The tail of a hospital robot needs a fixed wall for its switches and sockets. It stays on the frame when the side shell is slid off forward. Places are from the centre line (right positive, seen from behind) and the floor.

- Side shell: inner faces 437 mm apart, overlapping the wall; M4 screws 50 mm ahead of the rear face, 70 and 195 mm high. Rear corners R24.
- Bottom plate: underside at 27 mm, rear edge 4 mm ahead of the wall's rear face, M4 threads at ±148, 10 mm ahead of that face.
- Above: light band at 230 mm.
- Service door: 232 × 198 mm, centre 125 mm high, M4 screws at ±108, 50 and 200 mm high. A 165 mm wide battery and fuses up to 205 mm must be reachable behind it.
- Panel devices: 22 mm at (165, 192), (176, 125), (-165, 192); 16 mm at (144, 125), (±150, 84).
- Docking presses the door with up to 290 N.
- Disinfectant; 300 a year.

The wall is one sheet: a flat back, rolled corners and two short legs that lie inside the shell. Its openings are laser-cut in the flat, and the holes for clinch nuts are drilled to size. It is DC01 steel, 1.52 mm thick, powder coated against disinfectant. Left as the laser cuts them, the edges would be sharp, and hands reach through the door opening for the battery and the fuses. So all cut edges that a hand meets are broken by 0.3 mm before coating. The model shows this round the door opening, on both faces.

The door opening is 200 mm wide and reaches up to 214 mm. It is open at the bottom, so the battery slides out over no sill. That leaves only a 14.5 mm bridge above it. Steel is about three times as stiff as aluminium there, and the door, screwed on at four corners, ties the two halves together.

The legs run 64 mm forward and carry clinch nuts for the shell's screws. More clinch nuts take the door's screws, as 1.52 mm is too thin for M4 threads. Two flanges, each 40 mm long, turn in under the bottom plate, where bolts from below hold them.

Holes of 22.3 and 16.2 mm take the devices. The panel ends 1.5 mm below the light band.

The model, in build123d:

```python
"""Rear panel. It frames the service door, and its two legs lie inside the shell.
The floor is z = 0; +x is forward, with the rear face at x = -260, and +y is left. Places on PANEL are to the right and up, as seen from behind."""

from build123d import *

def both_sides(*points):
    """Each point on the left (+y), then on the right."""
    return [(x, side * y) for x, y in points for side in SIDES]


def grid(along, across, centre=(0, 0)):
    return [(centre[0] + i * along / 2, centre[1] + j * across / 2) for i in (1, -1) for j in (1, -1)]


SIDES = (1, -1)
LOW = (Align.CENTER, Align.CENTER, Align.MIN)
UP = (0, 0, 1)
AFT = (-1, 0, 0)
THIN = 1.52
CLINCH_HOLE = 5.4
EDGE_BREAK = 0.3  # all cut edges that a hand meets are broken before coating; only the door opening's are drawn so
WIDTH = 440
TAIL = -260
CORNER_R = 24
PLATE_Z = 27
BAND_Z = 230
RIM_GAP = 1.5
SHELL_Z, SHELL_TOP = PLATE_Z - THIN, BAND_Z - RIM_GAP
PANEL_END = -196
LAP_SCREWS = [(-210, 70), (-210, 195)]
FLANGE = 16
TAIL_FLANGE = 40
TAIL_FLANGE_Y = 148
FLANGE_RELIEF = 4
BOLT_INSET = 10
SHELL_HOLE = 5.5
PANEL_BOLTS = both_sides((TAIL + BOLT_INSET, TAIL_FLANGE_Y))
PANEL = Plane((TAIL, 0, 0), (0, -1, 0), AFT)
OPENING_W = 200
OPENING_TOP = 214
DOOR_Z = 125
DOOR_R = 6
DOOR_SCREWS = grid(216, 150, (0, DOOR_Z))
SWITCH_AT, CHARGE_AT, RELEASE_AT, SERVICE_AT, REAR_SONARS = (165, 192), (144, 125), (176, 125), (-165, 192), [(-150, 84), (150, 84)]  # on the panel
HOLE_22 = 22.3
HOLE_16 = 16.2


def bent(path, t, radii=None):
    """The section of a bent sheet: path is one face, and the metal lies to its left. The inside radius is one thickness, unless radii are given."""
    face = [Vector(p) for p in path]
    ways = [(b - a).normalized() for a, b in zip(face, face[1:])]
    lefts = [Vector(-w.Y, w.X) for w in ways]
    mitres = [lefts[0], *((a + b) / (1 + a.dot(b)) for a, b in zip(lefts, lefts[1:])), lefts[-1]]
    other = [p + m * t for p, m in zip(face, mitres)]
    with BuildSketch() as section:
        Polygon(*face, *other[::-1], align=None)
        for k, r in enumerate(radii or [t] * (len(path) - 2), 1):
            inner, outer = (other[k], face[k]) if ways[k - 1].cross(ways[k]).Z > 0 else (face[k], other[k])
            fillet(section.vertices().sort_by_distance(inner)[0], r)
            fillet(section.vertices().sort_by_distance(outer)[0], r + t)
    return section.sketch


def circles(*sets):
    """Round holes from pairs of diameter and centres. A whole diameter of 3 to 6 is a tapped hole."""
    with BuildSketch() as holes:
        for d, centres in sets:
            with Locations(*[tuple(c)[:2] for c in centres]):
                Circle(d / 2)
    return holes.sketch


def floor_flange(length):
    """A flange that turns in under the bottom plate; x points inward from the wall's outer face."""
    with BuildPart() as flange:
        with BuildSketch(Plane.XZ):
            add(bent([(0, FLANGE_RELIEF), (0, 0), (FLANGE, 0)], THIN))
        extrude(amount=length / 2, both=True)
    return flange.part


half = WIDTH / 2 - THIN
with BuildPart() as panel:
    with BuildSketch(Plane.XY.offset(SHELL_Z)):
        add(bent([(PANEL_END, half), (TAIL, half), (TAIL, -half), (PANEL_END, -half)], THIN, [CORNER_R - THIN] * 2))
    extrude(amount=SHELL_TOP - SHELL_Z, dir=UP)
    with Locations(*[(TAIL, side * TAIL_FLANGE_Y, SHELL_Z) for side in SIDES]):
        Box(FLANGE, TAIL_FLANGE + 2 * THIN, FLANGE_RELIEF, align=LOW, mode=Mode.SUBTRACT)
        add(floor_flange(TAIL_FLANGE))
    extrude(circles((SHELL_HOLE, PANEL_BOLTS)), PLATE_Z, mode=Mode.SUBTRACT)
    extrude(Plane.XZ * circles((CLINCH_HOLE, LAP_SCREWS)), WIDTH, both=True, mode=Mode.SUBTRACT)
    with BuildSketch(PANEL):
        RectangleRounded(OPENING_W, 2 * OPENING_TOP, DOOR_R)
        add(circles((CLINCH_HOLE, DOOR_SCREWS), (HOLE_22, [SWITCH_AT, RELEASE_AT, SERVICE_AT]), (HOLE_16, [CHARGE_AT, *REAR_SONARS])))
    extrude(amount=-THIN, mode=Mode.SUBTRACT)
    opening_edges = [e for e in panel.edges().filter_by(Axis.X, reverse=True) if abs(e.center().Y) < OPENING_W / 2 + 0.01 and e.center().Z < OPENING_TOP + 0.01]
    chamfer(opening_edges, EDGE_BREAK)

result = panel.part
```
